Fourteen magnets circle the stator of a drone motor, and this ring holds them and closes their magnetic circuit. Heights are from the motor's mounting face: the magnets, each 12 mm long and 4.2 mm wide, stand evenly spaced from 7.6 to 19.6 mm, between diameters of 22.5 and 25.16 mm; the fixed base below ends at 6.8 mm; the cap above is 28 mm outside, starts at 18 mm, and has a rebate of 26.5 mm diameter up to 19.6 mm. At 8,000 rpm each 0.5 g magnet presses outward with about 4 N, and together they pass 0.12 N·m to the cap; the motor is open to outdoor air, and the yearly need is 80,000.

Flux has to pass from each magnet to the next, which rules out aluminium. Mild steel does it, and nickel plating keeps off rust. The ring is turned from tube, so little is bored away.

It is 28 mm outside, flush with the cap, and leaves 1.4 mm of steel behind the magnets up to 18 mm. Fourteen broached grooves, 4.26 mm wide and 0.4 mm deep, space the magnets and take their sideways push; adhesive fills the 0.06 mm of play. The outward force goes straight into the ring.

At the top a lip of 26.46 mm diameter enters the cap's rebate. It ends at 19.5 mm, 0.1 mm short of the rebate's end, so the ring seats on its shoulder at 18 mm. The lower edge at 7.3 mm clears the fixed base by 0.5 mm.

The model, in CadQuery:

```python
"""Rotor ring."""

import cadquery as cq

BELL_D = 28
POLES = 14
RING_BORE = 25.2
RING_LIP_D = 26.5
RIB_BORE = 24.4
GROOVE_W = 4.26
RING_Z, SEAM_Z, RING_TOP = 7.3, 18, 19.5
BOND = 0.04
LEAD_IN = 0.3


def section(points):
    """A turned piece's half section from (diameter, height) corners."""
    return cq.Workplane("XZ").polyline([(d / 2, z) for d, z in points]).close()


lip = RING_LIP_D - BOND
ring = section([(RIB_BORE + 2 * LEAD_IN, RING_Z), (BELL_D, RING_Z), (BELL_D, SEAM_Z), (lip, SEAM_Z), (lip, RING_TOP - LEAD_IN),
                (lip - LEAD_IN, RING_TOP), (RIB_BORE, RING_TOP), (RIB_BORE, RING_Z + LEAD_IN)]).revolve(360, (0, 0, 0), (0, 1, 0))
grooves = (
    cq.Workplane("XY")
    .polarArray(RING_BORE / 2, 90, 360, POLES)
    .rect(2, GROOVE_W)
    .extrude(RING_TOP)
    .intersect(cq.Workplane("XY").circle(RING_BORE / 2).extrude(RING_TOP))
)

result = ring.cut(grooves)
```
